Cover for the lens and camera of an optical gauge, against dust, mist and stray light.

- It sits over a metal bed 180 mm wide and 50 mm thick. Datum: the bed's end face (x), its middle (y) and its underside (z).
- Fixing: two M4 threads in the bed's rear side, at x = 60 and 463, z = 29.
- Inside: the lens and its clamps fill a 135 mm circle about an axis at z = 120, cut off flat at z = 184. The clamps' sides reach y = ±71 up to z = 158, and their screws y = ±69 at z = 164. The clamps' feet on the bed reach y = ±89. The lens ends at x = 480.
- Flat plates will close both ends.
- A 4 mm camera cable leaves at the rear near the bed's end, through a grommet for a 16 mm hole.
- Nothing may stand beyond x = 505 or above z = 225.
- It is lifted straight up for service, with the optics left in place.
- 20 a year.

To lift straight off, the hood must be an open channel with no inward lips. I bend it from one 1.5 mm DC01 sheet, 493 mm long, which covers the lens's front rim by 13 mm. The end plates are welded on before coating.

Inside it is 182 mm wide over the 180 mm bed. The rear skirt is screwed flat against the bed, and all 2 mm of play lies in front, so the hood goes on without scraping. Two 5 mm holes take the M4 screws.

Four bends make the section: upright skirts, upper sides that lean in, and a flat top. The top's inner face is at about z = 203, which leaves 19 mm over the clamps. Both outer bends are made first, and the two at the top last.

The cable hole is 16 mm, at x = 33 and z = 60 in the rear skirt. The skirts start at z = 16 and must rise 168 mm to pass the clamps' top at z = 184. A closed hole would take the cable up with the hood and draw up to 2 x 168 = 336 mm of it. So a 6 mm slot runs from the hole down through the skirt's edge, and the 4 mm cable stays where it is. The hole sits low to keep dust and light out of the slot: the bed closes it up to z = 50, and the grommet's 3 mm outer lip covers the 2 mm from there to the hole. For service the grommet is pulled out to the rear first; then the hood lifts off with the camera still plugged in. Cut edges are broken by 0.3 mm so that the powder holds.

CAD program (CadQuery, mm):

```python
"""White hood. z runs along it from the bed's end (the brief's x), x points to the rear and y up.

The brief's y is x - 1 here, and its z is y - 746. The constants for places along the bed count from 752 mm before its end.
"""

import math
import cadquery as cq

BEND_R, EDGE_BREAK = 2, 0.3  # the cut edges of sheet are brushed before it is bent and coated
BED_X0 = 752
BED_W = 180
HOOD_PLAY = 2
HOOD_T = 1.5
HOOD_Z0 = 762
HOOD_KNEE = 890
HOOD_TOP = 950
HOOD_TOP_W = 150
WHITE_X1 = 1245
HOOD_SCREW_Z = 775
HOOD_SCREW_XS = (812, 1215, 1555, 1720)
HOOD_SCREW_D = 5

HOOD_PORT_XS, HOOD_PORT_Z, HOOD_GROMMET_D = (785, 1812), 806, 16  # just above the bed, which closes the slot under the hole
HOOD_SLOT_W = 6  # lets the 4 mm cable out when the hood is lifted
HOOD_SIDE = (BED_W + HOOD_PLAY + HOOD_T) / 2  # the rear skirt is screwed to the bed, and the play lies in front


def hood_block(offset, r):
    """Solid block under the hood's bent line, which is moved outward by offset and rounded by r at its bends."""
    lean = math.atan2(HOOD_SIDE - HOOD_TOP_W / 2, HOOD_TOP - HOOD_KNEE)
    side = HOOD_SIDE + offset
    knee = HOOD_KNEE + offset * math.tan(lean / 2)
    top_x = HOOD_TOP_W / 2 + offset * math.tan((math.pi / 2 - lean) / 2)
    top = HOOD_TOP + offset
    return (
        cq.Workplane("XY")
        .polyline([(-side, HOOD_Z0), (-side, knee), (-top_x, top), (top_x, top), (side, knee), (side, HOOD_Z0)])
        .close()
        .extrude(WHITE_X1 - BED_X0)
        .edges("|Z and (not <Y)")
        .fillet(r)
    )


def make_white_hood():
    sheet = hood_block(HOOD_T / 2, BEND_R + HOOD_T).cut(hood_block(-HOOD_T / 2, BEND_R))

    # the long edges of both ends and the lips of both skirts
    sheet = sheet.edges("(<Z or >Z or <Y) exc (|X and <Y)").chamfer(EDGE_BREAK)

    rear = cq.Workplane("YZ", origin=(HOOD_SIDE, 0, 0))
    port_z = HOOD_PORT_XS[0] - BED_X0
    screws = (
        rear.pushPoints([(HOOD_SCREW_Z, x - BED_X0) for x in HOOD_SCREW_XS[:2]])
        .circle(HOOD_SCREW_D / 2)
        .extrude(HOOD_T, both=True)
    )
    port = rear.moveTo(HOOD_PORT_Z, port_z).circle(HOOD_GROMMET_D / 2).extrude(HOOD_T, both=True)
    cable_slot = (
        rear.moveTo((HOOD_PORT_Z + HOOD_Z0 - 1) / 2, port_z)
        .rect(HOOD_PORT_Z - HOOD_Z0 + 1, HOOD_SLOT_W)  # from the hole down through the skirt's edge
        .extrude(2 * HOOD_T, both=True)
    )
    return sheet.cut(screws).cut(port).cut(cable_slot)


result = make_white_hood()
```
